- A round, lit badge on each side of a robot, so people see from a distance that it is on. The light should show as a ring round a dark disc.
- Datum: badge centre on the shell's surface, z outward.
- Shell: 3 mm thick, bowed sideways to a radius of about 508 mm; two 3 mm holes at 22 mm above and below centre for M2.5 × 8 tapping screws from inside; a 6 mm lead hole in the centre.
- Disc: dark acrylic, 61 mm across, 2 mm thick, bonded in.
- Lamp: self-adhesive LED ring, 34 mm outside, 24 inside, 1.6 thick, 0.5 W.
- It may stand at most 10 mm off the shell.
- 120 a year.

The ring has to be holder and light guide in one. Thin, pale PA12 lets light through, and printing it from powder gives floor, seat and bosses in one piece.

It is 72 mm across and 8 mm high. The disc drops into a seat 61.4 mm wide and 2 mm deep, flush with the front, and rests on a ledge 2.7 mm wide. The 5.3 mm of rim left round it is what should glow. The LED ring sticks to a 2 mm floor, with an 8 mm hole for its lead.

Under the ledge, between 2 and 5 mm above the back, the lamp's room widens from 56 to 68 mm across. With a room of 56 mm throughout, (72 − 56)/2 = 8 mm of solid PA12 would stand between it and the outside, which is not thin, and the rim would glow only weakly. The wider room leaves 2 mm of wall at the side, 3 mm at the front and 1 mm under the disc, and the loose powder still comes out through the 56 mm opening.

The lamp shines forward, 6 − 2 − 1.6 = 2.4 mm behind the disc, and from the middle of its band the ledge is 28 − 14.5 = 13.5 mm away. Only rays flatter than about 10° get there directly; a bare dark disc would swallow most of the rest. So I ask the disc's designer to paint its back white, 55 mm across, to throw the light on to the rim; the ledge's bond stays free of paint.

Two bosses 8 mm across stand 22 mm from the centre and pass the lamp by 1 mm. The screws enter them by 8 − 3 = 5 mm, and the bosses are 6 mm high, so no tip touches the disc.

I keep the back flat. On the bowed shell that leaves 36²/(2 × 508) = 1.3 mm open at the left and right edges, which I accept.

The part in FreeCAD (millimetres):

```python
"""Badge ring. A translucent ring with two screw bosses, lit from inside; z points out of the shell."""

import FreeCAD as App
import Part
from FreeCAD import Vector

BADGE_D = 72
BADGE_FACE_D = 61
BADGE_H = 8
BADGE_T = 2
BADGE_SCREWS = 44
BADGE_ROOM_D, BADGE_LEDGE_T = 68, 1  # the lamp's room widens under the disc's ledge, so that only thin walls dim the rim


def section(*points):
    """Half section of a round piece from (diameter, z) corners; a third number chamfers that corner."""
    corners = [Vector(p[0] / 2, 0, p[1]) for p in points]
    outline = []
    for k, (point, here) in enumerate(zip(points, corners)):
        beside = (corners[k - 1], corners[(k + 1) % len(corners)]) if len(point) > 2 else ()
        outline += [here + (other - here).normalize() * point[2] for other in beside] or [here]
    return Part.Face(Part.makePolygon(outline + outline[:1]))


badge = section((8, 0), (BADGE_D, 0), (BADGE_D, BADGE_H, 2), (BADGE_FACE_D + 0.4, BADGE_H), (BADGE_FACE_D + 0.4, BADGE_H - BADGE_T), (BADGE_FACE_D - 5, BADGE_H - BADGE_T), (BADGE_FACE_D - 5, BADGE_H - BADGE_T - BADGE_LEDGE_T),
                (BADGE_ROOM_D, BADGE_H - BADGE_T - BADGE_LEDGE_T), (BADGE_ROOM_D, 2), (8, 2)).revolve(Vector(0, 0, 0), Vector(0, 0, 1), 360)
screws = [Vector(0, y, 0) for y in (-BADGE_SCREWS / 2, BADGE_SCREWS / 2)]
badge = badge.fuse([Part.makeCylinder(4, BADGE_H - BADGE_T, p) for p in screws])
badge = badge.cut([Part.makeCylinder(1, BADGE_H - BADGE_T, p) for p in screws])

result = badge.removeSplitter()
Part.show(result)
```
